This is the base on which a motor's optical encoder is built. Heights are from the motor's rear face.

- Motor: a bore of 42, 5.6 deep, and four tapped M3 holes on a 66 circle at 45°.
- Cover: its rim, bored 74, is to be centred on this piece up to a height of 4.
- Two ball bearings 8 × 16 × 5, at 3.5 to 8.5 and 10 to 15, with a 10 N wave washer between the outer rings. The rear ring must slide until its adhesive sets.
- The spindle's 16 mm head turns below 1.8.
- Code disc, 43 across, from 18.5 to 19.5.
- Lamp, a can of 4.7 with a 5.4 rim, at radius 18.5 and 0°, under the board's read chip. It stands on 11.5, its can ends at 16.4 and its lens at 17.6, shining up; two leads leave below.
- Board, 59 across, lying at 21.5 on three M2.5 screws on a 52 circle, the first at 30°.

Up to 100 °C. 10,000 a year.

Many small features on one base call for die casting. A380 is used, and what must be true is turned afterwards: the foot, the rim and the bearing seat.

A spigot 3 mm high centres the body in the motor's 42 mm bore. The flange is 74 mm across less 0.04 and 4 mm thick, and centres the cover.

Both bearings share one straight bore of 16.03 mm in a hub 24 mm across. The 0.03 mm is room for adhesive, in which the rear ring slides while the washer sets the preload. A lip of 1.2 mm stops the front ring. Below it a 19 mm recess clears the turning head by 1.5 mm all round and 0.5 mm above.

Three posts, 6 mm across at the top, carry the board and pass the disc's rim with 1.4 mm to spare. They are cut to height together, so the board lies flat. The lamp sits in a 9 mm boss, slotted on its outer side for the leads.

The part in build123d (millimetres):

```python
"""Encoder body; its z = 0 is the motor's rear face.

Sizes that end in _Z are measured from the motor's front flange face, and BACK_Z is the rear face.
"""

import math
from functools import cache
from build123d import *

STOCK = 0.5  # left on pressure die castings where they are machined
DRAFT = 1.5  # outside walls
LEAD = 0.5  # lead-in chamfer
PLAY = 0.04  # on the diameter of a spigot
PITCH = {2.5: 0.45, 3: 0.5, 4: 0.7, 5: 0.8, 8: 1.25}  # ISO 261 coarse threads
CLEAR = {2.5: 2.9, 3: 3.4, 4: 4.5, 5: 5.5, 8: 9}  # ISO 273 medium holes
FRAME_Z, FRAME_L = 20, 98
REAR_Z = FRAME_Z + FRAME_L
REAR_L = 29
BACK_Z = REAR_Z + REAR_L
ENCODER_PILOT_D = 42
SMALL_BEARING, SMALL_BEARING_Z = (8, 16, 5), 150.5  # two 688 in the encoder, back to back
SMALL_WAVE = (15.8, 12.8, 0.15, 1.5)  # between the outer rings of the two 688; 2.2 high when free: 10 N of preload
BOND = 0.03
BASE_D, BASE_T, BASE_SPIGOT, BASE_SCREW, BASE_PCD = 74, 4, 3, 3, 66
BASE_HUB_D, BASE_RECESS_D, BASE_LIP_D, BASE_LIP = 24, 19, 13.8, 1.2
POST_D, POST_PCD, POST_ANGLE, BOARD_SCREW, POST_THREAD = 6, 52, 30, 2.5, 5.5
TRACK_R, LAMP_BOSS_D, LAMP_Z, LAMP_SLOT = 18.5, 9, 164, 2.6
LAMP_L = 5.5
LAMP_SEAT_D = 5.5
BOARD_Z = 168.5
SMALL_WAVE_Z = SMALL_BEARING_Z + SMALL_BEARING[2]
SMALL_BEARING_ZS = SMALL_BEARING_Z, SMALL_WAVE_Z + SMALL_WAVE[3]
SMALL_BEARING_END = SMALL_BEARING_ZS[1] + SMALL_BEARING[2]
BASE = (Align.CENTER, Align.CENTER, Align.MIN)
HANG = (Align.CENTER, Align.CENTER, Align.MAX)


def polar(r, angle):
    return r * math.cos(math.radians(angle)), r * math.sin(math.radians(angle))


def circle_of(pcd, count, first=0):
    return [polar(pcd / 2, first + k * 360 / count) for k in range(count)]


def lean(height, angle):
    return height * math.tan(math.radians(angle))


BASE_HOLES = circle_of(BASE_PCD, 4, 45)
POST_HOLES = circle_of(POST_PCD, 3, POST_ANGLE)


def section(points):
    """Half section about Z through (r, z); a third number rounds that corner."""
    with BuildSketch(Plane.XZ) as sketch:
        Polygon(*[p[:2] for p in points], align=None)
        for r, z, radius in (p for p in points if len(p) == 3):
            fillet(sketch.vertices().sort_by_distance((r, z, 0))[0], radius)
    return sketch.sketch


def drill_depth(d, thread):
    """Depth of the tap drill's full diameter under a thread of that length."""
    return thread + 2 * PITCH[d]


def tap_drill(d):
    return round(d - PITCH[d], 1 if d > 3 else 2)


@cache
def tapped(d, thread):
    """A blind tapped hole down from z = 0, with the drill's point."""
    r, depth = tap_drill(d) / 2, drill_depth(d, thread)
    with BuildPart() as hole:
        revolve(section([(0, 0), (d / 2, 0), (d / 2, -thread), (r, -thread), (r, -depth), (0, -depth - lean(r, 20))]), Axis.Z)
    return hole.part


def boss(d, height, draft=DRAFT):
    """A drafted boss on z = 0, d across at its top."""
    with BuildPart() as part:
        Cone(d / 2 + lean(height, draft), d / 2, height, align=BASE)
    return part.part


BASE_HUB_H, BASE_SHOULDER, POST_H = SMALL_BEARING_END - BACK_Z, SMALL_BEARING_Z - BACK_Z, BOARD_Z - BACK_Z
BASE_FOOT_LINE = [((ENCODER_PILOT_D - PLAY) / 2 - LEAD, -BASE_SPIGOT), ((ENCODER_PILOT_D - PLAY) / 2, LEAD - BASE_SPIGOT), ((ENCODER_PILOT_D - PLAY) / 2, 0),
                  ((BASE_D - PLAY) / 2 - 0.3, 0), ((BASE_D - PLAY) / 2, 0.3), ((BASE_D - PLAY) / 2, BASE_T)]
BASE_SEAT_R = (SMALL_BEARING[1] + BOND) / 2  # the rear outer ring slides in its wet adhesive, which sets while the wave washer holds the pair preloaded
BASE_BORE_LINE = [(BASE_SEAT_R + 0.3, BASE_HUB_H), (BASE_SEAT_R, BASE_HUB_H - 0.3), (BASE_SEAT_R, BASE_SHOULDER), (BASE_LIP_D / 2, BASE_SHOULDER), (BASE_LIP_D / 2, 0)]


@cache
def base_casting():
    """The encoder's body as it leaves the die; z = 0 is the motor's rear face."""
    rim, pilot, hub, recess = BASE_D / 2 + STOCK, ENCODER_PILOT_D / 2 + STOCK, BASE_HUB_D / 2, BASE_RECESS_D / 2
    seat, lip, nose = SMALL_BEARING[1] / 2 - STOCK, BASE_LIP_D / 2 - STOCK, -BASE_SPIGOT - STOCK
    with BuildPart() as part:
        revolve(section([(pilot - 4, nose), (pilot - 0.1, nose), (pilot + 0.1, -STOCK), (rim + 0.1, -STOCK), (rim - 0.1, BASE_T), (hub + 0.4, BASE_T, 1.5), (hub, BASE_HUB_H),
                         (seat + 0.25, BASE_HUB_H), (seat - 0.25, BASE_SHOULDER + STOCK), (lip + 0.1, BASE_SHOULDER + STOCK), (lip - 0.1, BASE_SHOULDER - BASE_LIP),
                         (recess, BASE_SHOULDER - BASE_LIP, 0.8), (recess + 0.3, 0), (pilot - 4.4, 0, 1)]), Axis.Z)
        with Locations(*[(x, y, BASE_T - 1) for x, y in POST_HOLES]):
            add(boss(POST_D, POST_H - BASE_T + 1 + STOCK))
        with BuildPart() as holder:
            with Locations((TRACK_R, 0, BASE_T - 1)):
                add(boss(LAMP_BOSS_D, LAMP_Z - BACK_Z - BASE_T + 1))
            with BuildSketch(Plane.XY.offset(LAMP_Z - BACK_Z)):  # way for the lamp's leads
                with Locations((TRACK_R + LAMP_BOSS_D / 2, 0)):
                    SlotCenterToCenter(LAMP_BOSS_D, LAMP_SLOT + 0.9)
            extrude(amount=BASE_T + 2 - (LAMP_Z - BACK_Z), taper=2.3, mode=Mode.SUBTRACT)
    return part.part


@cache
def make_encoder_body():
    far, nose = BASE_D / 2 + 2, -BASE_SPIGOT - 1
    with BuildPart() as part:
        add(base_casting())
        revolve(section([(0, -BASE_SPIGOT), *BASE_FOOT_LINE, (far, BASE_T), (far, nose), (0, nose)]), Axis.Z, mode=Mode.SUBTRACT)
        revolve(section([(0, BASE_HUB_H), *BASE_BORE_LINE, (0, 0)]), Axis.Z, mode=Mode.SUBTRACT)
        split(bisect_by=Plane.XY.offset(POST_H), keep=Keep.BOTTOM)
        with Locations(*BASE_HOLES):
            Hole(CLEAR[BASE_SCREW] / 2)
        with Locations((TRACK_R, 0, LAMP_Z - BACK_Z)):
            Cylinder(LAMP_SEAT_D / 2, LAMP_L, align=HANG, mode=Mode.SUBTRACT)
        with Locations(*[(x, y, POST_H) for x, y in POST_HOLES]):
            add(tapped(BOARD_SCREW, POST_THREAD), mode=Mode.SUBTRACT)
    return part.part


result = make_encoder_body()
```
